- Guides one piston of a rodless cylinder in its bore, takes the table's lifting loads and presses the sealing belt back into its slot.
- Datum: x from the table's middle; heights from the bore's axis.
- Bore: 25 mm, hard anodised, greased.
- Piston seat: tapers from 17.48 mm at x 28 to 18.08 at x 58. Its top is planed off to let the belt pass: 3.3 high at x 28, rising at 13° until it runs out near x 53. A metal yoke ends at x 28; a felt ring starts at x 58.
- Belt, 9 wide, passes over it: underside 4.6 high at x 28, 12.5 from x 57, never steeper than 22°.
- A block 10 wide stands on the yoke's end from x 28 to 32, 7.5 to 10.8 high. It can stop the ring from turning.
- A 5 x 2 disc magnet at x 42 must face the bore's side wall, for switches outside.
- Load: about 90 N upward at up to 1,000 mm/s, 200 N at rest.
- 6,000 a year, for 5 to 60 °C.

Sliding on anodised aluminium at 1 m/s, with a curved ramp on top, points to a moulding in acetal.

Two lands, 7 and 9 mm long and 24.7 mm across, run in the bore with 0.15 mm clearance all round. Between them the ring is waisted to 23 mm. On each side a flat, 23.5 mm across the pair, keeps the parting line and the gate's vestige off the bore.

The ramp follows the belt's own curve, arched and 9.6 mm wide, so it supports the belt while lifting it. Towards the yoke the way widens to 10.2 mm. The 10 mm block fits there and keys the ring.

The bore of the ring tapers from 17.6 to 18.2 mm. That leaves 0.06 mm around the piston and lets the mould's slide draw out. The ring starts at x 28.2, so it has 0.2 mm of end play.

The magnet's pocket is a hexagon 4.8 mm across flats, which crushes against the 5 mm disc and holds it without glue.

The model, in CadQuery:

```python
"""Wear ring. Lies between yoke and piston head. Origin on the bore's axis, under the table's middle."""

from math import cos, radians, sin, sqrt, tan
import cadquery as cq

BORE = 25
LEAD_IN = 0.5
BELT_WAVE = (57, -22, 28)
YOKE_END = 28
DRAFT, PLAY, CRUSH = 1, 0.2, 0.2  # of the mouldings; their press fits are hexagons that crush against a round
SEAL_X = 61.4
FELT_X = 58
WEAR_X = (YOKE_END + PLAY, FELT_X)
TAPER_D = (17.6, 18.2)
WEAR_D, WEAR_WAIST, WEAR_LANDS, WEAR_WAY_W, WEAR_RAMP_X = 24.7, 23, (7, 9), 9.6, 46
WEAR_FLATS = 23.5  # across two flats that keep the gate's vestige and the parting line off the bore
MAGNET_D, MAGNET_T, MAGNET_X, MAGNET_Y = 5, 2, 42, 9.8


def symmetric(half):
    return half + [(-u, v) for u, v in reversed(half)]


def crest_radius(wave):
    half, slope, foot = wave
    return half / sin(radians(abs(slope))) - foot


def lift(wave, x):
    """How far a strip stands off its seat at x."""
    half, slope, foot = wave
    crest, angle = crest_radius(wave), radians(abs(slope))
    if abs(x) > crest * sin(angle):
        height = foot - sqrt(foot**2 - (half - abs(x)) ** 2)
    else:
        height = (foot + crest) * (1 - cos(angle)) - crest + sqrt(crest**2 - x * x)
    return height if slope > 0 else -height


def wave_path(wave, z, end):
    """The line of a strip whose seat is at z, from -end to end."""
    half, turn = wave[0], crest_radius(wave) * sin(radians(abs(wave[1])))
    between = (half + turn) / 2
    path = cq.Workplane("XZ").moveTo(-end, z).lineTo(-half, z)
    for arc in ((-between, -turn), (0, turn), (between, half)):
        path = path.threePointArc(*[(x, z + lift(wave, x)) for x in arc])
    return path.lineTo(end, z).wire()


def wear_ring_blank():
    """Two lands with a flat on each side, a waist, and the arched ramp that presses the belt back into the slot."""
    land, waist, way = WEAR_D / 2, WEAR_WAIST / 2, WEAR_WAY_W / 2
    inner, outer = WEAR_X
    first, second = inner + WEAR_LANDS[0], outer - WEAR_LANDS[1]
    profile = [(inner, TAPER_D[0] / 2), (inner, land - LEAD_IN), (inner + LEAD_IN, land), (first, land),
               (first + 1, waist), (second - 1, waist), (second, land), (outer - LEAD_IN, land),
               (outer, land - LEAD_IN), (outer, TAPER_D[1] / 2)]
    walls = symmetric([(way, BORE / 4), (way + BORE / 2 * tan(radians(DRAFT)), 3 * BORE / 4)])
    drafted = WEAR_FLATS / 2 - BORE * tan(radians(DRAFT))
    flats = (
        cq.Workplane("YZ")
        .polyline(symmetric([(drafted, -BORE), (WEAR_FLATS / 2, 0), (drafted, BORE)]))
        .close()
        .extrude(SEAL_X)
    )
    gap = (
        cq.Workplane("YZ", origin=(WEAR_RAMP_X, 0, 0))
        .polyline(walls)
        .close()
        .offset2D(0.3, "intersection")
        .extrude(YOKE_END - WEAR_RAMP_X)
    )
    ramp = (
        cq.Workplane("YZ", origin=(-SEAL_X, 0, 0))
        .placeSketch(cq.Sketch().polygon(walls + walls[:1]).circle(land - 0.1, mode="s"))
        .sweep(wave_path(BELT_WAVE, BORE / 2, SEAL_X), transition="transformed")
    )
    return (
        cq.Workplane("XY")
        .polyline(profile)
        .close()
        .revolve(360, (0, 0, 0), (1, 0, 0))
        .intersect(flats)
        .cut(gap)
        .cut(ramp)
    )


def magnet_pocket():
    return (
        cq.Workplane("XZ", origin=(MAGNET_X, -MAGNET_Y, 0))
        .polygon(6, (MAGNET_D - CRUSH) / cos(radians(30)))
        .extrude(2 * MAGNET_T)
    )


result = wear_ring_blank().cut(magnet_pocket())
```
